A creasing wheel is pushed down by an air cylinder and lifted by a coil spring round the cylinder's tail rod. One small part on that rod must end the stroke and hold the spring.

Heights are from the cylinder's top face, with the wheel lifted:
- Tail rod 8 mm, threaded M8 from 29 to 69; it passes a 12.1 mm hole in the cylinder's top.
- Spring: 20 outside, 1.6 wire, held at 50 long.
- The wheel must stop after 20 mm, adjustable by a few millimetres for other board. The cylinder alone would travel 25.
- An M8 thin nut, 4 high, locks the setting from above.
- It meets the cylinder with up to 530 N at every crease.
- Yearly need: 420.

Both jobs fit one turned piece: a flange for the spring and a skirt that runs down inside it. The skirt is 30 long, because a 50 mm spring less 20 mm of stroke leaves 30. It is 15 across and clears the spring's 16.8 inside. The flange is 24 across, wider than the spring, and 8 thick.

The skirt's end lands on the rim round the 12.1 hole. About 39 mm² is in contact, so 530 N presses with 14 MPa, which an aluminium cylinder body stands.

Only the top 16 mm is threaded. Below that the bore is 9 mm and passes the rod freely, so the part also fits over the plain length of rod. One turn shifts the depth by 1.25 mm. The flange has two flats, 22 across, 1 mm deep each, by which a spanner holds the part while the thin nut is tightened; if it were round all over, the nut would drag it round and shift the depth. Across the flats the flange is still 2 mm wider than the spring. Free-cutting steel comes off the bar lathe quickly, its flats milled there by a driven tool, and zinc plating is enough in a dry hall.

The part in CadQuery (millimetres):

```python
"""Depth stop. z = 0 is the skirt's end, 20 above the cylinder's top face with the wheel lifted; z points up."""

import cadquery as cq

CLEAR = {3: 3.4, 4: 4.5, 5: 5.5, 6: 6.6, 8: 9, 10: 11, 12: 13.5}
LEAD_IN = 0.5
STROKE = 20
LIFT_SPRING = (1.6, 20, 8, 70, 50)
STOP_FLANGE = 8
STOP_THREAD = 16
STOP_FLATS = 22  # across; a spanner holds the flange here while the nut is tightened

travel = STROKE

skirt, c = LIFT_SPRING[4] - travel, LEAD_IN
top = skirt + STOP_FLANGE

part = (
    cq.Workplane("XZ")
    .polyline([(0, 0), (7.5 - c, 0), (7.5, c), (7.5, skirt), (12, skirt), (12, top - c), (12 - c, top), (0, top)])
    .close()
    .revolve(360, (0, 0, 0), (0, 1, 0))
    .faces("<Z")
    .workplane(origin=(0, 0, 0))
    .cboreHole(8, CLEAR[8], top - STOP_THREAD)
)

flats = (
    cq.Workplane("XY", origin=(0, 0, top - STOP_FLANGE / 2))
    .pushPoints([(s * (STOP_FLATS / 2 + 1), 0) for s in (-1, 1)])
    .box(2, 24, STOP_FLANGE)
)

result = part.cut(flats)
```
